Join a gearmotor to the shaft it drives, so that the motor can be drawn off endways in a dealer's yard without opening the gearbox. The joint is used twice in each fire monitor, so 600 are needed a year.

Measured from the motor end of the joint:

- The motor's shaft is 9.98 mm thick and enters 13 mm. Its 3 mm key lies between 0 and 12 mm and stands 6.2 mm from the axis.
- The driven shaft is 10 mm thick and fills 14 to 24 mm. It has a 2.98 mm cross hole at 19 mm, for a pin 3 mm thick and 16 mm long.
- The joint turns inside a 19 mm bore.
- Torque reaches 2.7 Nm at 160 rpm, in both directions.
- The surroundings are greasy and may see condensation.

One end must slide and the other must stay put, so the motor side is keyed and the driven side pinned. A plain sleeve does both. It is turned from 303 stainless, 24 mm long with a 10 mm bore.

The outside is 16 mm. The pin then ends flush, and 1.5 mm stays free all round in the 19 mm bore. The keyway is 3 mm wide and reaches 6.4 mm from the axis, 0.2 mm clear of the key. It runs the whole length, so a broach can be pulled straight through. About 1.4 mm of wall remains at its corners.

At 2.7 Nm the key pushes with 2.7/0.005 = 540 N, which is light for its 12 mm length. The 3 mm pin hole is reamed at right angles to the keyway, so it does not cut the thinned wall. Chamfers of 0.5 mm lead both shafts in.

CAD program (CadQuery, mm):

```python
"""Coupling."""

import cadquery as cq

SHAFT = 10
SLEEVE_D = 16
SLEEVE_LENGTH = 24
SLEEVE_PIN = 5

COUPLING_HOLE = (
    cq.Workplane("XZ", origin=(0, 0, SLEEVE_LENGTH - SLEEVE_PIN))
    .circle(3 / 2)
    .extrude(SLEEVE_D, both=True)
)
MOTOR_KEY, MOTOR_KEYWAY = 3, SHAFT / 2 + 1.4

part = (
    cq.Workplane("XY")
    .circle(SLEEVE_D / 2)
    .circle(SHAFT / 2)
    .extrude(SLEEVE_LENGTH)
    .faces("<Z or >Z")
    .edges()
    .chamfer(0.5)
)
keyway = cq.Workplane("XY").box(MOTOR_KEYWAY, MOTOR_KEY, SLEEVE_LENGTH, centered=(False, True, False))

result = part.cut(keyway).cut(COUPLING_HOLE)
```
